- One lift-out section of the work surface in a microbiological safety cabinet. Four stand side by side between walls 1,200 mm apart; 1,200 a year.
- Datum: the chamber's rear wall and the work surface's height. The trough floor lies 68.5 mm below; the trough's front wall is 600 mm from the rear wall.
- The floor is stiffened from below at 0 to 65 mm and 454 to 504 mm from the rear wall.
- A guard with channels fills 52 to 305 mm from the rear wall, up to 32 mm above the floor.
- Behind the left section a test port, 18 mm across, stands 20 mm out of the rear wall, its centre 55 mm above the work surface.
- 270 m³/h of used air per section passes down at the front and rear edges. A forearm laid across the front must not block it.
- Loads: 50 kg of equipment; 150 N from a forearm on the front edge.
- Wiped with ethanol, autoclaved at 121 °C in a 350 x 350 x 700 mm chamber. One hand lifts it.

The section is one piece of 2 mm stainless 304, laser-cut, edge-rounded, bent and passivated, so there is no coating to suffer in the autoclave. At 298.5 mm wide, four fit the chamber with 1 mm gaps.

The front dips 30 mm in a V. An arm bridges the V and leaves its slots open. More slots stand in a 110 mm upright band at the back. With the finger hole they open about 22,000 mm², so the air passes at 3.4 m/s. Webs between slots are 5 mm.

Side edges turned down 25 mm stiffen the flat. With 50 kg at mid-span, 490 x 438 / 4 over a section modulus of 748 mm³ gives 72 MPa.

Six legs are cut from the same sides. The rear pair stands behind the guard, the middle pair on the front stiffened strip. The front pair ends in cheeks about 0.3 mm under the lip, which take the forearm's load. The 60 x 34 mm finger hole lies in the V.

Forearms rest on the lip and fingers lift by the hole, where a bare laser-cut edge can cut a glove or skin. So the blank is brushed on both faces while it is still flat: the edges of lip and finger hole are rounded to 0.5 mm, which leaves 1 mm of the sheet's thickness straight, and all others are deburred. The rounding is a note to the workshop and isn't modelled.

The part in build123d (millimetres):

```python
"""Worktop. x runs forward from 145 mm behind the chamber's rear wall, z up from the work surface; y is centred."""

from itertools import pairwise
from build123d import *

SHEET = 1.5
STIFF = 2
WALL_X = 145
TROUGH = 55
WORK = 15
SECTION, SECTION_BACK, SECTION_FRONT, UPSTAND = 299.5, 172, 640, 120
BOTH = (-1, 1)


def between(a, b, y=0):
    """A frame at the middle of the face from a to b: x across, y toward a, z out of the face."""
    down = Vector(b[0] - a[0], 0, b[1] - a[1])
    return Location(Plane(((a[0] + b[0]) / 2, y, (a[1] + b[1]) / 2), x_dir=(0, 1, 0), z_dir=down.cross(Axis.Y.direction)))


def strip(path, width, t=SHEET, plane=Plane.XZ):
    """Adds sheet that is bent along a path, to an inside radius of one thickness. The metal lies left of the path."""
    face = [Vector(p) for p in path]
    left = [Vector(a.Y - b.Y, b.X - a.X).normalized() for a, b in pairwise(face)]
    back = [p + (m + n) * (t / (1 + m.dot(n))) for p, m, n in zip(face, left[:1] + left, left + left[-1:])]
    radii = [2 * t if m.cross(n).Z > 0 else t for m, n in pairwise(left)]
    with BuildSketch(plane) as section:
        Polygon(*face, *back[::-1], align=None)
        for corner, r in [*zip(face[1:], radii), *zip(back[1:], (3 * t - r for r in radii))]:
            fillet(section.vertices().sort_by_distance(corner)[0], r)
    extrude(section.sketch, width / 2, both=True)


def flat(outline, t=SHEET, y=0, mode=Mode.ADD):
    """Adds a flat of sheet with an outline in x and z, centred on y."""
    with BuildSketch(Plane.XZ.offset(-y)) as face:
        Polygon(*outline, align=None)
    extrude(face.sketch, t / 2, both=True, mode=mode)


def notch(outline, y):
    """Cuts an outline in x and z out of both side edges of a strip, from y outward."""
    for k in BOTH:
        flat(outline, 200, k * (y + 100), Mode.SUBTRACT)


def square(x0, z0, x1, z1):
    return [(x0, z0), (x1, z0), (x1, z1), (x0, z1)]


def slots(place, length, width, pitch, count, turn=0, depth=4):
    """Cuts a grid of slots about a place."""
    with BuildSketch(place) as grid:
        with GridLocations(*pitch, *count):
            SlotOverall(length, width, rotation=turn)
    extrude(grid.sketch, depth, both=True, mode=Mode.SUBTRACT)


x0, x1, y, legs = SECTION_BACK, SECTION_FRONT, SECTION / 2 - 0.5, WORK + TROUGH - SHEET
path = [(743, -6), (694, -30), (x1, 0), (x0, 0), (x0, UPSTAND - 10), (WALL_X + 3, UPSTAND)]
(lip, rise), (vee, dip) = path[:2]
cheek = [(x1 - 6, -8.5), (x1 + 10, -8.5), (vee, dip - 2.7), (lip - 3, rise - 4), (lip - 3, -legs), (lip - 23, -legs), (lip - 23, 10 - legs), (x1 - 6, 10 - legs)]  # carries the lip
with BuildPart() as p:
    strip(path, 2 * y, STIFF)
    notch([(x0 - 5, 6), (x0 - 5, -9), (x1 + 1, -9), (x1 + 9.33, 6)], y - 2 * STIFF)
    strip([(y, -25), (y, 0), (-y, 0), (-y, -25)], x1 - x0 - 12, STIFF, Plane.YZ.offset((x0 + x1) / 2))
    for k in BOTH:
        for outline in (square(x0 + 6, -legs, x0 + 22, -25), square(x1 - 26, -legs, x1 - 6, -25), cheek):
            flat(outline, STIFF, k * (y - STIFF / 2))
    for face, length in ((between(path[1], path[0]), 30), (between(path[2], path[1]), 34), (between(path[4], path[3]), 70)):
        slots(face, length, 8, (13, 0), (21, 1), 90)
    with BuildSketch(between(path[2], path[1])) as grip:  # finger hole to lift it by; its edges and the lip's are rounded to 0.5 mm before bending
        RectangleRounded(60, 34, 4)
    extrude(grip.sketch, 4, both=True, mode=Mode.SUBTRACT)

result = p.part
```
